Under a robot gripper's case, a pinion drives an idler, and this part must support their outer ends and keep leaves out of the teeth. With x from the gripper's middle, z forward from the tool flange and depth from the case's underside, the idler (module 1, 24 teeth) turns on a 5 mm pin at (12, 114) and the pinion (15 teeth, 17.6 mm over the tips) at (17.1, 94.9); both have teeth down to 8.2 mm, and the pinion's 12 x 18 x 4 mm ball bearing lies from 8.5 to 12.5 mm, with an equal one in the case's floor. The case has M3 threads at (1, 81), (1, 96) and (18, 81) and a 3 mm dowel at (9.5, 81); a sensor and its bracket leave 14.5 mm of depth, the bracket fills the room behind z = 76, and the fingers and their gears turn beyond z = 125. The pinion's teeth press with up to 340 N, and 300 are needed a year.

A sheet cover would keep leaves out but couldn't hold a bearing. I mill a block of 6061-T6, 34 x 49 x 14 mm, which clears the sensor's bracket by 0.5 mm.

Two round pockets, 8.4 mm deep, leave 1 mm round the teeth. The idler's pocket breaks through the front, where it meets the next gear, which turns about (12, 138). If the cover ended flush with the case, at z = 124, the idler's teeth would stand 3 mm out of it and leaves could get into that mesh, so its walls and floor run on to z = 125.5. Only the next gear's teeth reach over that edge, and the floor is 1 mm deeper under them. The finger below that gear clears the edge by 1 mm, and by 0.8 mm when fully open. The gaps that remain, 1 mm below the mesh and 1.8 mm beside it, stop a leaf that lies flat, but one can still slip in edge first, so this mesh is looked at whenever the gripper is cleaned. In the 5.6 mm floor, a seat of 18.03 mm takes the bearing's outer ring with bonding compound. A 0.4 mm relief beneath keeps the inner ring free. The bearing takes about half of the 340 N.

The idler's pin ends in a reamed hole here, so it is held on both sides of its gear. That pin and the dowel locate the cover; the three screws only clamp it, with their heads sunk 4 mm. In two round holes with at most 0.02 mm of play, the cover would bind if their spacing were 0.02 mm off the case's. So the dowel stands in a slot, 3.02 mm wide and 3.5 mm long, that points at the pin: the pin alone centres the cover, and the dowel only keeps it from turning. The cover stays bare, since 6061 stands damp air.

CAD program (build123d, mm):

```python
"""Gear cover. Carries the pinion's outer bearing and the far end of the idler's pin; it keeps the grease in the teeth and, but for narrow gaps at the front, leaves out of them.
x and z are the brief's. y points up, with the case's underside at y = -18, so depth runs from there toward -y."""

import math
from collections import namedtuple
from build123d import *

BOND = 0.06
PRESS = 0.02
PITCH = {2: 0.4, 2.5: 0.45, 3: 0.5, 4: 0.7, 5: 0.8, 6: 1, 8: 1, 10: 1.5}  # M8 is a fine thread here
CLEAR = {2.5: 2.9, 3: 3.4, 4: 4.5, 6: 6.6, 8: 9}
DRILL_POINT = 0.3  # of the diameter, 118 degrees
DOWEL_D, DOWEL_L = 3, 8
CASE_BOTTOM = -18
CASE_FRONT = 124
CASE_FLOOR = 4.3
MODULE = 1
FINGER_TEETH = 24
PINION_TEETH = 15
PINION_SHIFT = 0.3
GEAR_W = 8
END_PLAY = 0.2
GEAR_Y = CASE_BOTTOM - END_PLAY - GEAR_W
PIVOT_X = MODULE * FINGER_TEETH / 2
PIVOT_Z = 138
PIVOT_D = 5
IDLER_Z, PINION_LEAN = PIVOT_Z - MODULE * FINGER_TEETH, 360 / FINGER_TEETH
PINION_REACH = MODULE * ((FINGER_TEETH + PINION_TEETH) / 2 + PINION_SHIFT)
PINION_X, PINION_Z = PIVOT_X + PINION_REACH * math.sin(math.radians(PINION_LEAN)), IDLER_Z - PINION_REACH * math.cos(math.radians(PINION_LEAN))
PINION_BEARING = (12, 18, 4)
PINION_SHOULDER = (13, 0.3)
BEARING_RELIEF = (16.5, 0.4)
COVER_X, COVER_BACK, COVER_BOTTOM, COVER_ROOM = (-4, 30), 76.5, -32, 1
COVER_SCREWS, COVER_DOWEL, COVER_GRIP = [(1, 81), (1, 96), (18, 81)], (9.5, 81), 10
COVER_FRONT = CASE_FRONT + 1.5  # guards the idler's mesh with the finger's gear, and clears the turning finger
DOWEL_SLOT = 3.5  # its length
Y = Vector(0, 1, 0)


def facing(at, way):
    """A place whose +z points the given way."""
    return Plane(Vector(at), z_dir=Vector(way)).location


def shape(points, plane=Plane.XY, radius=0):
    """A polygon that faces along its plane's normal, with its corners rounded."""
    turn = sum(a[0] * b[1] - a[1] * b[0] for a, b in zip(points, points[1:] + points[:1]))
    with BuildSketch(plane) as sketch:
        Polygon(*points[::1 if turn > 0 else -1], align=None)
        if radius:
            fillet(sketch.vertices(), radius)
    return sketch.sketch


def half_section(profile):
    return shape([(d / 2, z) for d, z in profile], Plane.XZ)


Bore = namedtuple("Bore", "at along d depth kind thread", defaults=(0,))  # kind: drill, flat, ream or tap


def drilled(at, along, d, depth, kind="drill"):
    return Bore(Vector(at), Vector(along), d, depth, kind)


def cut_holes(holes):
    """Takes the holes out of the part that is being built."""
    tools = []
    for h in holes:
        core = h.d - PITCH[h.d] if h.thread else h.d
        steps = [(h.d, h.thread), (core, h.thread)] if h.thread else []
        with BuildPart() as tool:
            revolve(half_section([(0, 0), (h.d, 0), *steps, (core, h.depth), (0, h.depth + (h.kind != "flat") * DRILL_POINT * core)]), Axis.Z)
        tools.append(facing(h.at, h.along) * tool.part)
    for tool in tools:
        add(tool, mode=Mode.SUBTRACT)


def level(y):
    """A plane across the gripper at this height, with (x, z) as its coordinates; its normal points down."""
    return Plane.XZ.offset(-y)


def pinion_seats():
    """For the pinion's bearings: through the case's floor, and in the cover, with a relief under the inner ring."""
    bore, deep = PINION_BEARING[1] + BOND / 2, PINION_BEARING[2] + PINION_SHOULDER[1] - END_PLAY
    sunk = lambda d, depth: drilled((PINION_X, COVER_FLOOR, PINION_Z), -Y, d, depth, "flat")
    return drilled((PINION_X, CASE_BOTTOM, PINION_Z), Y, bore, CASE_FLOOR + 0.5, "flat"), sunk(bore, deep), sunk(BEARING_RELIEF[0], deep + BEARING_RELIEF[1])


COVER_FLOOR = GEAR_Y - END_PLAY
COVER_POCKETS = [((PIVOT_X, IDLER_Z), MODULE * (FINGER_TEETH / 2 + 1) + COVER_ROOM), ((PINION_X, PINION_Z), MODULE * (PINION_TEETH / 2 + 1 + PINION_SHIFT) + COVER_ROOM)]


def cover_outline():
    return shape([(COVER_X[0], COVER_BACK), (COVER_X[1], COVER_BACK), (COVER_X[1], COVER_FRONT), (COVER_X[0], COVER_FRONT)], level(CASE_BOTTOM), 1)


def cover_holes():
    top, high = lambda p: (p[0], CASE_BOTTOM, p[1]), CASE_BOTTOM - COVER_BOTTOM
    return [drilled((PIVOT_X, COVER_FLOOR, IDLER_Z), -Y, PIVOT_D + PRESS, COVER_FLOOR - COVER_BOTTOM + 1, "ream"),            drilled((PIVOT_X, CASE_BOTTOM, PIVOT_Z), -Y, 2 * COVER_POCKETS[0][1], CASE_BOTTOM - COVER_FLOOR + COVER_ROOM, "flat"),  # room under the finger's gear
            *(drilled(top(p), -Y, CLEAR[3], high) for p in COVER_SCREWS), *(drilled((x, COVER_BOTTOM, z), Y, 6, high - COVER_GRIP, "flat") for x, z in COVER_SCREWS)]


with BuildPart() as cover:
    extrude(cover_outline(), amount=CASE_BOTTOM - COVER_BOTTOM)
    with BuildSketch(level(CASE_BOTTOM)):
        for at, radius in COVER_POCKETS:
            with Locations(at):
                Circle(radius)
    extrude(amount=CASE_BOTTOM - COVER_FLOOR, mode=Mode.SUBTRACT)
    with BuildSketch(level(CASE_BOTTOM)), Locations(COVER_DOWEL):  # the dowel only clocks: its slot points at the idler's pin
        SlotOverall(DOWEL_SLOT, DOWEL_D + PRESS, rotation=math.degrees(math.atan2(IDLER_Z - COVER_DOWEL[1], PIVOT_X - COVER_DOWEL[0])))
    extrude(amount=DOWEL_L / 2 + 1, mode=Mode.SUBTRACT)
    cut_holes([*cover_holes(), *pinion_seats()[1:]])

result = cover.part
```
